- Joins the screwed gland of a hydraulic lift ram to its tube.
- Tube: 75 mm outside, 63 mm bore, plain sawn end.
- Gland: an 88 mm flange that rests on this part. Below it are a 73.9 mm land with an O-ring centred 9 mm down, and an M72 x 2 thread from 20 to 55 mm down.
- Pressure 210 bar. At the top stop the gland is pushed out with 90 kN.
- A moving crossbeam passes the ram, its hollow at 47 mm radius from the ram's axis.
- Oil inside, warehouse air outside.
- 60 a year.

The gland's 73.9 mm land would leave the 75 mm tube a wall of about half a millimetre, so a separate turned ring takes the gland. S355 welds readily to the tube.

The lower 30 mm is bored to 75.4 mm and slips over the tube, whose end meets the shoulder under the thread. The weld runs round the tube under the bottom rim. The rim's 2 mm chamfer only breaks the outer edge, and leaves 4.3 mm of flat face, enough for a 4 mm fillet. Above come 38 mm of M72 x 2 thread, then a smooth 74 mm bore for the O-ring. Its mouth opens to 76 mm so that the ring isn't cut on the way in.

Outside I stop at 88 mm, flush with the gland and 3 mm clear of the crossbeam. The thinnest wall under pressure is then the 6.3 mm skirt over the tube, and oil can creep in behind it as far as the weld. At 210 bar it carries about 137 MPa round the bore. The 90 kN runs from the thread down to the weld and adds 56 MPa lengthwise. In the weld itself, 2.8 mm thick at the throat of a 4 mm fillet, it makes about 136 MPa. The ring is 85 mm long.

The model, in CadQuery:

```python
"""Main ram collar. z = 0 is the tube's end; the gland's flange rests on the top, at z = 55."""

import cadquery as cq

STAGE_STROKE = 2620
MAIN_RAM = dict(rod=55, bore=63, tube=75, collar=88, thread=72, base=100, piston=170, stroke=STAGE_STROKE, rod_l=2795)
GLAND_IN = 55
GLAND_THREAD = 35


def turned(*corners):
    """Half the section of a round piece, from (diameter, height) corners."""
    return cq.Workplane("XZ").polyline([(d / 2, z) for d, z in corners]).close()


ram = MAIN_RAM

d, thread, tube = ram["collar"], ram["thread"], ram["tube"] + 0.4
collar = turned(
    (tube, -30),
    (d - 4, -30),
    (d, -28),
    (d, GLAND_IN),
    (thread + 4, GLAND_IN),
    (thread + 2, GLAND_IN - 3),
    (thread + 2, GLAND_THREAD + 4),
    (thread, GLAND_THREAD + 3),
    (thread, 0),
    (tube, 0),
).revolve(360, (0, 0, 0), (0, 1, 0))

result = collar
```
